Last of three stacked wheels in a pipette's volume counter, this one shows the hundreds of microlitres. Heights are from its lower face.
- It runs on a turning acetal hub, 10.88 mm across at height 0 and narrowing 0.02 mm per mm.
- A nylon pinion drives it: 8 teeth, module 0.75, tip radius 3.75 mm, axis 10.5 mm in front of the hub's. The pinion's teeth reach up to 0.9, or 1.3 when it floats.
- Each carry turns the pinion by two teeth, and must move this wheel by exactly one of ten digits.
- The digit is read from behind, between two marks.
- The wheel below ends at −0.2, the ceiling is at 6, and the frame's bore is 16.7 mm.
- The load is only the counter's own friction. No grease; 4 to 40 °C.
- We need 50,000 a year.

Two teeth of movement for one digit in ten fixes the gear at 20 teeth. At module 0.75 its pitch circle is 15 mm, which suits the 10.5 mm centre distance: (20 + 8) × 0.75/2.

The gear is 1.8 mm high, though the pinion meshes over only 0.9 mm. The pinion's teeth reach to 10.5 − 3.75 = 6.75 mm from the hub's axis, well inside the drum's 8 mm radius. The drum therefore has to start above 1.3 mm, the highest the pinion can float.

The drum is 4 mm high. Ten marks take its lowest 1.2 mm and leave a plain band for the digits. They are offset by half a step, so each digit rests between two.

The bore narrows at the same rate as the hub, so the clearance is 0.1 mm a side at every height.

Acetal is moulded to size in one shot and runs dry on the nylon pinion. Nothing has to be carried further, so the upper edge is plain.

The model, in CadQuery:

```python
"""Hundreds wheel."""

import math
import cadquery as cq

DRAFT = 0.01  # mm a mm, on long moulded faces
MODULE = 0.75
WHEEL_TEETH = 20
TOOTH_PLAY = 0.24
DRUM_R = 8
WHEEL_STEP = 6
GEAR_T = 1.3
TICK_L = 1.2
HUB_D = 11
WHEEL_PLAY = 0.1


def teeth(count, tip):
    """Outline of a gear with involute teeth on their root circle."""
    pitch_r = MODULE * count / 2
    base, root = pitch_r * math.cos(math.radians(20)), pitch_r - 1.25 * MODULE
    unwound = lambda r: math.tan(math.acos(base / r)) - math.acos(base / r)
    half = lambda r: (math.pi * MODULE / 2 - TOOTH_PLAY) / (2 * pitch_r) + unwound(pitch_r) - unwound(max(r, base))
    polar = lambda r, angle: (r * math.cos(angle), r * math.sin(angle))
    pitch = 2 * math.pi / count
    middle = (base + tip) / 2

    outline = cq.Workplane("XY").moveTo(*polar(root, pitch / 2 - half(root)))
    for k in range(count):
        angle = pitch * (k + 0.5)
        outline = (
            outline.lineTo(*polar(base, angle - half(base)))
            .threePointArc(polar(middle, angle - half(middle)), polar(tip, angle - half(tip)))
            .lineTo(*polar(tip, angle + half(tip)))
            .threePointArc(polar(middle, angle + half(middle)), polar(base, angle + half(base)))
            .lineTo(*polar(root, angle + half(root)))
            .threePointArc(polar(root, angle + pitch / 2), polar(root, angle + pitch - half(root)))
        )
    return outline.close()


ticks = 10

step = 360 / WHEEL_TEETH
bore = HUB_D / 2 + WHEEL_PLAY - DRAFT * WHEEL_STEP
low, top = GEAR_T + 0.5, WHEEL_STEP - 0.2

gear = teeth(WHEEL_TEETH, DRUM_R + 0.1).extrude(low)
drum = cq.Workplane("XY", origin=(0, 0, low)).circle(DRUM_R + 1).extrude(top - low)
envelope = cq.Workplane("XY").circle(DRUM_R).extrude(WHEEL_STEP)
wheel = gear.union(drum).intersect(envelope)  # the teeth end flush with the drum

# tens and hundreds are read between two ticks
tick_marks = (
    cq.Workplane("XY", origin=(0, 0, low))
    .polarArray(DRUM_R, 90 + step, 360, ticks)
    .rect(0.3, 0.3)
    .extrude(TICK_L)
)

# the bore has draft, narrowing toward the top
bore_cut = (
    cq.Workplane("XZ")
    .polyline([(0, 0), (bore, 0), (bore - DRAFT * WHEEL_STEP, WHEEL_STEP), (0, WHEEL_STEP)])
    .close()
    .revolve(360, (0, 0, 0), (0, 1, 0))
)

result = wheel.cut(tick_marks).cut(bore_cut)
```
